- The underside of the short wing section between a survey drone's fuselage and its port boom.
- Datum: x outboard from the aircraft's middle, y aft from the nose, z from the wing's chord plane.
- It fills the space from x = 66.5 to 221.8. The leading edge runs from y = 355 to 380, and the trailing edge from y = 628 to 592.
- It meets the upper skin at z = 0 along both edges.
- Bonded inside to ribs at x = 66.5 to 81 and x = 146, to the boom's spigot from x = 213, and to a filler strip at the trailing edge.
- A wing bolt is reached from below at x = 74, y = 492; its head is 5.7 mm wide.
- Air pressure: about 280 Pa in a 4 g pull-up.
- Sun and −5 to 40 °C. Only cheap tools can be paid for.
- 120 needed each year.

Sunlight and a low tool budget point to ASA sheet, vacuum-formed: it weathers well and needs one hollow tool. Forming against a hollow tool makes the outside true, where the air sees it. Scatter in thickness then falls on the inside, and the glue takes it up.

The widest gap between supports is about 67 mm. With a 1 mm wall, 280 Pa bows a long flat strip of that width by at most 0.14 × 0.00028 × 67⁴/2000 = 0.4 mm, so no stiffeners are needed.

The skin stops 0.09 mm short of the chord plane, which leaves room for the seam with the upper skin. The underside is nearly flat behind 30% of the chord. It has no undercut, so the part lifts straight out of its tool. After trimming, a single 7 mm hole lets the bolt's head and a key through.

The model, in build123d:

```python
"""Port inner lower skin."""

import functools
import math
from bisect import bisect
from build123d import *

SKIN = 1.0
SEAM = 0.5
PARTING = 0.09  # each formed half stops this far from its parting plane
INNER_STATIONS = 11
ROOT_X = 66
BOOM_X = 240
BAND = 18
PANEL_X = BOOM_X + BAND
WING = [(40, 348, 642, 27, 0), (66, 356, 628, 26.5, 0), (100, 365, 612, 25.5, 0), (140, 374, 600, 24.3, 0),
        (180, 379, 594, 23.4, 0), (210, 381, 592, 23, 0), (270, 381, 592, 23, 0), (380, 383, 592, 22.5, 0),
        (500, 388, 592, 21.5, 0), (620, 399, 591, 19.8, 0), (730, 414, 588, 17.6, 0), (830, 437, 584, 14.6, 0),
        (890, 458, 580, 12.2, 0), (930, 475, 577, 10.2, 0), (968, 497, 574, 7.4, 0), (982, 513, 572, 5.6, 2),
        (992, 531, 569, 3.2, 6), (997, 551, 563, 0.7, 10)]
BELLY_SLOPE, BELLY_FLAT = 0.034, 0.3  # the underside is flat aft of this share of the chord
TONGUE_Y = 492


def table(rows, s):
    """The columns of rows at s, on curves that pass through the rows and never overshoot them."""
    k = min(max(bisect([r[0] for r in rows], s) - 1, 0), len(rows) - 2)
    step = rows[k + 1][0] - rows[k][0]
    t = (s - rows[k][0]) / step

    def slope(j, i):
        near = rows[max(j - 1, 0):j + 2]
        sides = [(b[i] - a[i]) / (b[0] - a[0]) for a, b in zip(near, near[1:])]
        p, q = sides[0], sides[-1]
        return 2 * p * q / (p + q) if p * q > 0 else 0

    return [(1 + 2 * t) * (1 - t) ** 2 * rows[k][i] + t * t * (3 - 2 * t) * rows[k + 1][i]
            + t * (1 - t) * step * ((1 - t) * slope(k, i) - t * slope(k + 1, i)) for i in range(1, len(rows[0]))]


def steps(a, b, count):
    return [a + (b - a) * k / count for k in range(count + 1)]


def grown(surface, s, u, by):
    """The point of a section on the surface that lies 'by' outside the given one. Sections run anticlockwise."""
    a, b = surface(s, u)
    if not by:
        return a, b
    (a0, b0), (a1, b1) = surface(s, u - 1e-4), surface(s, u + 1e-4)
    (a2, b2), (a3, b3) = surface(s - 2, u), surface(s + 2, u)
    run = math.hypot(a1 - a0, b1 - b0)
    na, nb = (b1 - b0) / run, (a0 - a1) / run
    by *= min(math.hypot(1, ((a3 - a2) * na + (b3 - b2) * nb) / 4), 2.5)
    return a + by * na, b + by * nb


def along_chord(u):
    return 1 - math.cos(math.pi * u / 2)


def thickness(c):
    """Four-digit aerofoil thickness at the share c of the chord, 1 at its greatest."""
    return 2.969 * math.sqrt(c) - 1.26 * c - 3.516 * c ** 2 + 2.843 * c ** 3 - 1.036 * c ** 4


def underside(c):
    return -BELLY_SLOPE * (1 - c) * math.sqrt(1 - (1 - min(c / BELLY_FLAT, 1)) ** 3)


def wing(x, u):
    """y and z round the wing's hollow: u is -1 at the trailing edge above, 0 at the nose and 1 at the trailing edge below."""
    nose, tail, high, droop = table(WING, x)
    c = along_chord(u)
    return nose + c * (tail - nose), (high * thickness(c) if u < 0 else (tail - nose) * underside(c)) - droop


def foil(surface, s, u, by):
    """As grown(), but the trailing edge keeps its place and only thickens."""
    if abs(u) > 0.999:
        a, b = surface(s, u)
        return a, b - by * math.copysign(1, u)
    a, b = grown(surface, s, u, by)
    return (a, b) if abs(u) > 1e-9 else (a, surface(s, 0)[1])


def spline(points):
    return Edge.make_spline([Vector(p) for p in points], parameters=list(range(len(points))))


def closed(*runs):
    """A wire of splines through each run of points, joined by straight lines."""
    edges = []
    for run, following in zip(runs, runs[1:] + runs[:1]):
        if len(run) > 1:
            edges.append(spline(run))
        if (Vector(run[-1]) - Vector(following[0])).length > 1e-6:
            edges.append(Edge.make_line(run[-1], following[0]))
    return Wire(edges)


def rod(a, b, d):
    a, b = Vector(a), Vector(b)
    return Solid.make_cylinder(d / 2, (b - a).length, Plane(a, z_dir=b - a))


SUB = Mode.SUBTRACT
BOLT_XS = (ROOT_X + 8, PANEL_X + 8)
INNER_SPAN = (ROOT_X + SEAM, BOOM_X - BAND - 0.2)


def skin_line(x, side, by):
    """Points from nose to trailing edge on the skin above (side 1) or below (side -1) the chord plane."""
    return [(x, y, z + side * PARTING) for y, z in (foil(wing, x, -side * u, by) for u in steps(0, 1, 14))]


def hollow_line(x, side):
    """Points back from trailing edge to nose on the skin's inside."""
    points = [(along_chord(u), *wing(x, -side * u)) for u in steps(1, 0, 14)]
    return [(x, y, side * max(side * z + share ** 2 * PARTING, PARTING)) for share, y, z in points]


def skin(span, side, count):
    return Solid.make_loft([closed(skin_line(x, side, SKIN), hollow_line(x, side)) for x in steps(*span, count)])


BOLT_HOLE = 7  # in the lower skins, for the wing bolts' heads


@functools.cache
def inner_skin(side):
    with BuildPart() as p:
        add(skin(INNER_SPAN, side, INNER_STATIONS))
        if side < 0:
            add(rod((BOLT_XS[0], TONGUE_Y, -20), (BOLT_XS[0], TONGUE_Y, 5), BOLT_HOLE), mode=SUB)
    return p.part


result = inner_skin(-1)
```
